Each drive arm of a robot vacuum is a greased gear case that needs closing, and the same closure must serve the left arm and its mirror image: 200,000 a year. From the pivot axis and the case's rim (z = 0, outward positive), the rim follows radii of 14.2, 20 and 22.4 mm about points 0, 36 and 60 mm along the arm, with 2 mm walls. Bosses for 2.2 mm tapping screws stand at 21 mm along, 14.7 mm to each side, and at 83.6 mm on the centre line. Two 2 mm gear pins, at 15 and 36 mm, end at z 0.6, and their gears at z −0.6. A 5 × 9 × 5 mm bush for the wheel's axle starts at z −3.4, at 60 mm, and takes 24 N. The arm's outer pivot turns in an 8.3 mm hole in a wall from z 4.7 to 6.7, under about 15 N.

Making everything symmetrical about the arm's centre line lets one mould serve both sides. Glass-filled nylon keeps the bush and pins in line with their seats in the case.

The plate is 1.6 mm thick. A lip 0.4 mm deep fits inside the case's wall with 0.1 mm of play, which locates the lid and laps the joint against grease. The outer pivot is moulded on as an 8 mm trunnion with 0.3 mm of play in its hole. A shoulder behind it stops 0.3 mm short of the wall, so the arm can't wander outward. It is cored out by a 5 mm hole from inside, which avoids a thick lump that would sink.

The pins enter blind holes 0.05 mm larger than themselves, so the lid goes on without force. The bush is pressed into a blind seat 0.09 mm smaller than itself, with 1.4 mm of plastic behind it to keep grease in and dust out.

CAD program (CadQuery, mm):

```python
"""Gear case lid. The pivot axis is at x = y = 0, and the case's rim at z = 11.9."""

import math
import cadquery as cq

DRAFT = 0.6
SMALL_BOSS_D = 4.6
SMALL_CLEAR_D = 2.5
PINION_TEETH = 12
GEAR_TEETH = 48
MODULES = (0.5, 0.7, 0.8)
SHAFTS = [sum(MODULES[:k]) * (PINION_TEETH + GEAR_TEETH) / 2 for k in (1, 2, 3)]
ARM_L = SHAFTS[-1]
AXLE_Y = 15  # the wheel axle's place along the robot
CASE_X = 120.8
CASE_RIM = 11.9
CASE_TOP = 13.5
CASE_WALL = 2
GEAR_TOP = 11.3
WHEEL_CASE = [(0, 14.2), (SHAFTS[1], 20), (ARM_L, 22.4)]
WHEEL_CASE_SCREWS = [(21, 14.7), (21, -14.7), (83.6, 0)]
TRUNNION_D = 8
PIN_D = 2
BUSH_D = 9
BUSH_L = 5
BUSH_Z = (-7.5, 8.5)
PIN_Z = -3.5
PIN_L = 16
THRUST_D = 4.4
BUSH_PRESS = 0.09
WELL = (102.8, 137.7, AXLE_Y - 75.3, AXLE_Y + 35.3)


def discs(points, d, z0, z1):
    return cq.Workplane("XY", origin=(0, 0, z0)).pushPoints(points).circle(d / 2).extrude(z1 - z0)


def pebble(circles, grow=0):
    """The taut outline round circles (x, radius) that stand on the x axis."""
    (x0, r0), (x1, r1), (x2, r2) = [(x, r + grow) for x, r in circles]
    a = math.asin((r1 - r0) / (x1 - x0))
    b = math.asin((r2 - r1) / (x2 - x1))

    def rim(x, r, lean, side=1):
        return (x - r * math.sin(lean), side * r * math.cos(lean))

    return (
        cq.Workplane("XY", origin=(0, 0, CASE_RIM))
        .moveTo(*rim(x0, r0, a))
        .lineTo(*rim(x1, r1, a))
        .threePointArc(rim(x1, r1, (a + b) / 2), rim(x1, r1, b))
        .lineTo(*rim(x2, r2, b))
        .threePointArc((x2 + r2, 0), rim(x2, r2, b, -1))
        .lineTo(*rim(x1, r1, b, -1))
        .threePointArc(rim(x1, r1, (a + b) / 2, -1), rim(x1, r1, a, -1))
        .lineTo(*rim(x0, r0, a, -1))
        .threePointArc((x0 - r0, 0), rim(x0, r0, a))
        .close()
    )


def turned(*profile, x=0):
    """Revolves a profile of (radius, z) about an upright axis at x."""
    return cq.Workplane("XZ").polyline(profile).close().revolve(360, (0, 0, 0), (0, 1, 0)).translate((x, 0, 0))


def drafted(d, z0, z1, x=0):
    """A round pad from z0 to z1, narrowing on the way by the draft."""
    tip = d / 2 - abs(z1 - z0) * math.tan(math.radians(DRAFT))
    return turned((0, z0), (d / 2, z0), (tip, z1), (0, z1), x=x)


def bore(x, d, z0, z1, lead=0.3):
    """A hole from its mouth at z0 up to z1, with a lead-in."""
    return turned((0, z0), (d / 2 + lead, z0), (d / 2, z0 + lead), (d / 2, z1), (0, z1), x=x)


def case_lid(circles, screws):
    """A gear case's lid, with a lip that laps inside the rim."""
    plate = pebble(circles).extrude(CASE_TOP - CASE_RIM).union(discs(screws, SMALL_BOSS_D + 0.6, CASE_RIM, CASE_TOP))
    lip = (
        pebble(circles, -CASE_WALL - 0.1)
        .extrude(-0.4)
        .cut(pebble(circles, -CASE_WALL - 1.1).extrude(-0.4))
        .cut(discs(screws, SMALL_BOSS_D + 1.2, CASE_RIM, CASE_RIM - 0.4))
    )
    return plate.union(lip).cut(discs(screws, SMALL_CLEAR_D, CASE_RIM, CASE_TOP))


pins, axle, shoulder = [(x, 0) for x in SHAFTS[:2]], [(ARM_L, 0)], WELL[1] - 0.6 - CASE_X

trunnion = turned(
    (0, CASE_TOP),
    (TRUNNION_D / 2 + 1.5, CASE_TOP),
    (TRUNNION_D / 2 + 1.5, shoulder),
    (TRUNNION_D / 2, shoulder),
    (TRUNNION_D / 2, shoulder + 2.6),
    (TRUNNION_D / 2 - 0.3, shoulder + 2.9),
    (0, shoulder + 2.9),
)

lid = (
    case_lid(WHEEL_CASE, WHEEL_CASE_SCREWS)
    .union(trunnion)
    .cut(drafted(TRUNNION_D - 3, CASE_RIM, shoulder + 1.2))
    .union(discs(pins, THRUST_D, CASE_RIM, GEAR_TOP + 0.15))
    .union(discs(pins, THRUST_D, CASE_TOP, CASE_TOP + 0.6))
)
for x, _ in pins:
    lid = lid.cut(bore(x, PIN_D + 0.05, GEAR_TOP + 0.15, PIN_Z + PIN_L + 0.3))
lid = (
    lid.union(drafted(BUSH_D + 3.4, CASE_RIM, BUSH_Z[1], x=ARM_L))
    .union(discs(axle, BUSH_D + 3.4, CASE_TOP, CASE_TOP + 1.4))
    .cut(bore(ARM_L, BUSH_D - BUSH_PRESS, BUSH_Z[1], BUSH_Z[1] + BUSH_L))
)

result = lid
```
